We need the piece that joins a servo to the back of a planetary reducer and keeps their shafts in line. Measure from a plane 0.3 mm behind the reducer's rear flange.

The reducer has a 68 mm pilot, 3.3 mm high from the flange, and in the pilot's end, which is the seat, four M5 threads on a 60 mm circle, at 0, 90, 180 and 270 degrees. The servo has an 80 mm square flange, a 70 mm pilot up to 3 mm high, and four M6 clearance holes on a 90 mm circle, at 45 degrees to the others. Its shaft is 19 mm in diameter and 35 mm long. It enters a 42 mm clamping hub whose bore ends 12 mm inside the reducer.

The hub's M5 clamp screw lies crosswise, 11 mm behind the plane and 14.5 mm off the axis. It must be tightened after the servo is on, and the hole closed again. Peak motor torque is 7.2 N m. Yearly need: 900.

The shaft sets the thickness. Of its 35 mm, 12 may lie inside the reducer; with 1 mm of play at its end, the adapter is 24 mm thick. Its 3 mm recess seats on the end of the reducer's pilot, where the M5 screws pull, and leaves 0.3 mm open at the flange.

I mill the adapter from 6061 as an 80 mm square that matches the servo. Both pilot recesses, 68 and 70 mm, are cut in one set-up from the motor's side, the far one with an undercutting tool through the 46 mm bore. Their common axis then doesn't depend on turning the part over. The bore clears the 42 mm hub by 2 mm all round.

The M5 screws go in first, so their heads bear 12 mm below the motor's face. The M6 holes are tapped right through. An 8.5 mm hole from one side meets the clamp screw and passes its key. Its mouth is tapped M10 for a plug, and it runs between the M5 and M6 holes without touching either.

The part in CadQuery (millimetres):

```python
"""Motor adapter."""

import cadquery as cq

REDUCER_L = 84
REAR_PILOT_D = 68
REAR_PILOT_H = 3
REAR_PCD = 60
CLAMP_AT = 95
CLAMP_SCREW_X = 14.5
ADAPTER_T, ADAPTER_BORE, ADAPTER_SINK, ADAPTER_CORNER = 24, 46, 12, 12
MOTOR_SIDE = 80
MOTOR_PILOT_D = 70
MOTOR_PILOT_H = 3
MOTOR_PCD = 90
LEAD_IN = 0.5
CLEAR = {3: 3.4, 4: 4.5, 5: 5.5, 6: 6.6}

floor = ADAPTER_T - MOTOR_PILOT_H - 1
pilots = (
    cq.Workplane("XZ")
    .polyline([
        (0, 0),
        (REAR_PILOT_D / 2 + LEAD_IN, 0),
        (REAR_PILOT_D / 2, LEAD_IN),
        (REAR_PILOT_D / 2, REAR_PILOT_H),
        (ADAPTER_BORE / 2, REAR_PILOT_H),
        (ADAPTER_BORE / 2, floor),
        (MOTOR_PILOT_D / 2, floor),
        (MOTOR_PILOT_D / 2, ADAPTER_T - LEAD_IN),
        (MOTOR_PILOT_D / 2 + LEAD_IN, ADAPTER_T),
        (0, ADAPTER_T),
    ])
    .close()
    .revolve(360, (0, 0, 0), (0, 1, 0))
)

top = cq.Workplane("XY", origin=(0, 0, ADAPTER_T))
side = cq.Workplane("ZX", origin=(0, MOTOR_SIDE / 2, 0))

adapter = (
    cq.Workplane("XY")
    .box(MOTOR_SIDE, MOTOR_SIDE, ADAPTER_T, centered=(True, True, False))
    .edges("|Z")
    .fillet(ADAPTER_CORNER)
    .cut(pilots)
    .copyWorkplane(top)
    .polarArray(MOTOR_PCD / 2, 45, 360, 4)
    .hole(6)
    .copyWorkplane(top)
    .polarArray(REAR_PCD / 2, 0, 360, 4)
    .cboreHole(CLEAR[5], 9, ADAPTER_SINK)
    .copyWorkplane(side)
    .pushPoints([(CLAMP_AT - REDUCER_L, CLAMP_SCREW_X)])
    .cboreHole(8.5, 10, 13, depth=30)
)

result = adapter
```
